Each pair of small track wheels turns on a fixed axle held between two rocker plates. From the axle's middle, the plates' inner faces lie 50 mm out on each side. The plates are 6 mm thick and have reamed 10 mm holes, and the axle must hold them at that distance. Two ball bearings, 12 mm in bore and 8 mm wide, sit from 37 to 45 mm out. Spacers fill the room between bearing and plate but for 0.1 mm, and the bearings must not be preloaded. At the suspension's bump stop one axle may carry the whole bogie, 1,200 N, shared by its bearings. It runs in muddy water. With 16 in a vehicle and 50 vehicles a year, 800 are needed.

Water decides the material: 316 stainless, turned from bar, with each end finished in a collet.

The diameter steps down outward. The middle is 14 mm, the bearing seats 11.98 mm and the end spigots 9.95 mm. The plates are drawn against shoulders exactly 50 mm from the middle by a screw in an M6 thread in each end. Each spigot is 5.7 mm long, 0.3 mm short of the plate's outer face, so the screw clamps the plate and not the axle's end.

The 14 mm part stops 36.7 mm out, 0.3 mm short of the bearing, and the seat is a sliding fit. Tightening the screws therefore can't load the bearings.

At a bearing's centre the bending moment is 600 N × 12 mm = 7,200 N mm. With the thread's core drilled out, that gives about 44 MPa, well below the steel's yield.

The model, in CadQuery:

```python
"""Wheel axle. The rockers are drawn up against its shoulders. The bearings slide on it between the spacers, so that nothing preloads them."""

from math import radians, tan
import cadquery as cq

WHEEL_W = 20
WHEEL_X = 25
TUBE_X = WHEEL_X + WHEEL_W
PIN_D, AXLE_D, PIN_X, PLAY = 12, 14, 50, 0.05
ROCKER_T = 6
SPIGOT_D = 10
BEARINGS = {6001: (12, 17.1, 28, 8), 6004: (20, 27, 42, 12), 6205: (25, 33.6, 52, 15)}  # bore, inner ring, outside, width
SLIP = 0.02
THREAD = {3: (0.5, 3.4), 4: (0.7, 4.5), 5: (0.8, 5.5), 6: (1, 6.6), 8: (1.25, 9), 10: (1.5, 11), 12: (1.75, 13.5), 16: (2, 17.5)}


def turned(*corners):
    """A round piece about Z: corners of its half section as (diameter, z), or (diameter, z, chamfer) for an upper outside corner."""
    points = []
    for d, z, *edge in corners:
        if edge:
            points += [(d / 2, z - edge[0]), (d / 2 - edge[0], z)]
        else:
            points.append((d / 2, z))
    return cq.Workplane("XZ").polyline(points).close().revolve(360, (0, 0), (0, 1))


def tapped(d, depth):
    """A blind tapped hole down from z = 0, drilled three pitches deeper."""
    pitch = THREAD[d][0]
    core, floor = round(d - pitch + 0.01, 1), -depth - 3 * pitch
    return turned((0, 0), (d, 0), (d, -depth), (core, -depth), (core, floor), (0, floor - core / 2 / tan(radians(59))))


def bogie_pin(end, *corners):
    """A pin whose half has those corners, and then a tapped spigot that stands in the rocker."""
    return (
        turned((0, 0), *corners, (SPIGOT_D - PLAY, end, 0.4), (0, end))
        .cut(tapped(6, 14).translate((0, 0, end)))
        .mirror("XY", union=True)
    )


waist = TUBE_X - BEARINGS[6001][3] - 0.3

result = bogie_pin(PIN_X + ROCKER_T - 0.3, (AXLE_D, 0), (AXLE_D, waist, 0.3), (PIN_D - SLIP, waist), (PIN_D - SLIP, PIN_X, 0.3), (SPIGOT_D - PLAY, PIN_X))
```
